- Pivot shaft of a swinging roller frame in a film slitter. Positions are from its middle, alike on both sides.
- Two arms, 20 thick, inner faces at 1090; two cranks, 25 thick, inner faces at 1237. All have 40 bores and take keys 12 × 8 × 20, in one line. The cranks must not slide off.
- Spherical plain bearings, 40 bore, centred at 1223, let the shaft tilt.
- On two of the three shafts an aluminium roller turns on ball bearings of 40 bore, outer faces at 1080. They need 0.5 endwise each side, as the roller grows with heat. The shaft is threaded through the roller's ends, which are open to 70.
- Load: a cylinder pushes each crank with 1870 N, 150 off the axis, at 1280. Each arm answers with 2.1 kN at right angles.
- Rollers turn at 15.5 Hz; no resonance there.
- 90 a year.

The bearings tilt, so they don't stiffen the shaft. A plain 40 bar over 2446 mm would resonate at about 13.5 Hz, and the rollers pass through that on the way to 15.5. Between ±1050 the shaft is therefore 65 thick, which raises it to roughly 22 Hz and still passes the roller's ends.

It is turned from C45 between steadies, 2542 long. The ends are 39.98 where the ball bearings float and 39.95 beyond, so everything slides on from outside. One pair of circlip grooves gives the roller its 0.5 each side; another pair keeps the cranks on.

The four key seats are milled in one line. Each is 32 long with round ends, so a square-ended key bears over its full 20.

The arms' seats are the weakest place. Bending there is √((2.1 × 123)² + (1.87 × 57)²) = 280 N m. On the 35 mm left under the key that gives 280000 / 4210 = 67 N/mm², and with the crank's torque √(67² + 3 × 33²) = 88.

The model, in CadQuery:

```python
"""Cross shaft."""

import cadquery as cq

SIDES = (-1, 1)
RUN = 0.05
END_PLAY = 0.5  # at each end of what swings between two frames, and of a roller, whose aluminium tube outgrows the steel shaft by about 1 when both warm by 40 K
SLIDE = 0.02  # under size (g6) of a standing axle, on which the inner rings float
KEY = {40: (12, 8, 5)}  # DIN 6885: wide, high, deep in the shaft
SHAFT_CLIP = {40: (37.5, 1.85, 1.75)}  # DIN 471: groove, its width, ring
AXLE_D = 40
ROLLER_FACE = 2160
ROLLER_HEAD_L = 30
AXLE_BELLY = 65
FRAME_IN = 1175
FRAME_T = 60
FRAME_OUT = FRAME_IN + FRAME_T
SWING_ARM_X = 1090
SWING_ARM_T = 20
CRANK_X = FRAME_OUT + 2
CRANK_T = 25
ARM_KEY_L = 20


def stepped(start, *steps, edge=1):
    """A turned piece from z = start: each step is (diameter, end), both ends chamfered."""
    points, z = [], start
    for d, end in steps:
        points += [(d / 2, z), (d / 2, end)]
        z = end
    points = [(points[0][0] - edge, start), (points[0][0], start + edge), *points[1:-1], (points[-1][0], z - edge), (points[-1][0] - edge, z)]
    return cq.Workplane("XZ").polyline([(0, start), *points, (0, z)]).close().revolve(360, (0, 0), (0, 1))


def clip_groove(z, end=1, d=AXLE_D):
    inner, width, _ = SHAFT_CLIP[d]
    return cq.Workplane("XY", origin=(0, 0, z)).circle(d / 2).circle(inner / 2).extrude(end * width)


def key_seat(d, z, length):
    """A round-ended key on the floor of its seat, on the +x side of a shaft along z."""
    wide, high, deep = KEY[d]
    floor = cq.Plane(origin=(d / 2 - deep, 0, z), xDir=(0, 0, 1), normal=(1, 0, 0))
    return cq.Workplane(floor).slot2D(length, wide).extrude(high)


def roller_axle(half, face, belly):
    """The bearings pass over its thinner ends and float on their seats, between the circlips."""
    seats, inside = face / 2 + END_PLAY, face / 2 - ROLLER_HEAD_L
    axle = stepped(
        -half,
        (AXLE_D - RUN, -seats),
        (AXLE_D - SLIDE, -inside),
        (belly, inside),
        (AXLE_D - SLIDE, seats),
        (AXLE_D - RUN, half),
    )  # shaft seat 6208
    for end in SIDES:
        axle = axle.cut(clip_groove(end * seats, end))
    return axle


CROSS_SHAFT_KEYS = [end * x for end in SIDES for x in (SWING_ARM_X + SWING_ARM_T / 2, CRANK_X + ARM_KEY_L / 2)]
ARM_KEY_SEAT_L = ARM_KEY_L + KEY[AXLE_D][0]  # a square-ended key bears over its whole length

shaft = roller_axle(CRANK_X + CRANK_T + 9, ROLLER_FACE, belly=AXLE_BELLY)
for end in SIDES:
    shaft = shaft.cut(clip_groove(end * (CRANK_X + CRANK_T + END_PLAY), end))
for z in CROSS_SHAFT_KEYS:
    shaft = shaft.cut(key_seat(AXLE_D, z, ARM_KEY_SEAT_L))

result = shaft
```
